Six 1.5 mL tubes, with bodies of 10.8 mm and rims 13 mm across, are to hang by their rims from this piece, three on each side of an acrylic wall 9 mm thick and 76.2 mm long that carries it. From the middle of the wall's upper edge, the base's upper face is 32 mm down, and magnets in the wall present their poles 4.75 mm to either side of its mid-plane, at 0 and 22.2 mm each way along it; the tubes should pass as near to them as possible, and the longest reaches 39.4 mm below its rim without touching the base. Users press caps shut with 70 N, lift the rack by this piece and wipe it with dilute bleach; 2,000 a year are wanted, each fitting a 90 x 55 mm carton pocket.

Cast acrylic sheet cements to the wall and needs no mould. Groove, holes and outline are routed from one zero, because the distance from tube to pole depends on them; the plate is then turned over for the upper chamfer and lead-ins.

The 9 mm sheet with a 1 mm groove puts the top face 8 mm above the wall's edge, 40 mm above the base. The longest tube clears by 0.6 mm, or 0.1 mm if the sheet is 0.5 mm thin, which is the spread within one batch. Cast sheet sold as 9 mm can be over 1 mm thin, and the tube would then strike the base, so each batch is measured first and TOP_T and the wall's height are set to it.

The 11.1 mm holes give 0.3 mm of play. Only a 0.5 mm land parts them from the 9.2 mm groove, so a centred tube passes 0.5 mm from the plane of the pole.

With 70 N on a rim's outer edge, 12.55 mm beyond the groove, one pitch of plate sees 70 x 12.55 / (22.2 x 8²/6) = 3.7 MPa at the groove, and about as much through the hole. A 1 mm chamfer eases the upper edge for the fingers.

The model, in OpenSCAD:

```openscad
// Top plate, the way up that it is used.
// The origin is the middle of its lower face, 1 mm below the middle of the wall's upper edge.

$fn = 96;

LENGTH = 76.2;
DEPTH = 46;
CORNER_R = 2;
TOP_T = 9;
TOP_CHAMFER = 1;
EDGE_BREAK = 0.3;  // chamfer on this plate's lower edge
WALL_T = 9;  // its blanks are gauged into lots within 0.1, and the grooves are cut to suit each lot
GROOVE_DEEP = 1;
BOND_LINE = 0.1;  // cement, each side
GROOVE_W = WALL_T + 2 * BOND_LINE;
PLACES = 3;
PITCH = 22.2;
HOLE_D = 11.1;
HOLE_LAND = 0.5;  // between a hole and the groove
LEAD_IN = 0.5;  // deep
LEAD_IN_ANGLE = 60;
ROW_Y = GROOVE_W / 2 + HOLE_LAND + HOLE_D / 2;
FLARE = LEAD_IN * tan(LEAD_IN_ANGLE / 2);
PLACE_X = [for (i = [0 : PLACES - 1]) (i - (PLACES - 1) / 2) * PITCH];
HOLES = [for (y = [-ROW_Y, ROW_Y], x = PLACE_X) [x, y]];

eps = 0.01;

// One rounded corner, with both chamfers in its profile
module corner() {
    rotate_extrude()
        polygon([
            [0, 0],
            [CORNER_R - EDGE_BREAK, 0],
            [CORNER_R, EDGE_BREAK],
            [CORNER_R, TOP_T - TOP_CHAMFER],
            [CORNER_R - TOP_CHAMFER, TOP_T],
            [0, TOP_T]
        ]);
}

module blank() {
    hull()
        for (x = [-1, 1], y = [-1, 1])
            translate([x * (LENGTH / 2 - CORNER_R), y * (DEPTH / 2 - CORNER_R), 0])
                corner();
}

module groove() {
    translate([-LENGTH / 2 - eps, -GROOVE_W / 2, -eps])
        cube([LENGTH + 2 * eps, GROOVE_W, GROOVE_DEEP + eps]);
}

// Through hole with its lead-in at the top
module hole() {
    rotate_extrude()
        polygon([
            [0, -eps],
            [HOLE_D / 2, -eps],
            [HOLE_D / 2, TOP_T - LEAD_IN],
            [HOLE_D / 2 + FLARE, TOP_T],
            [HOLE_D / 2 + FLARE, TOP_T + eps],
            [0, TOP_T + eps]
        ]);
}

difference() {
    blank();
    groove();
    for (p = HOLES)
        translate(p)
            hole();
}
```
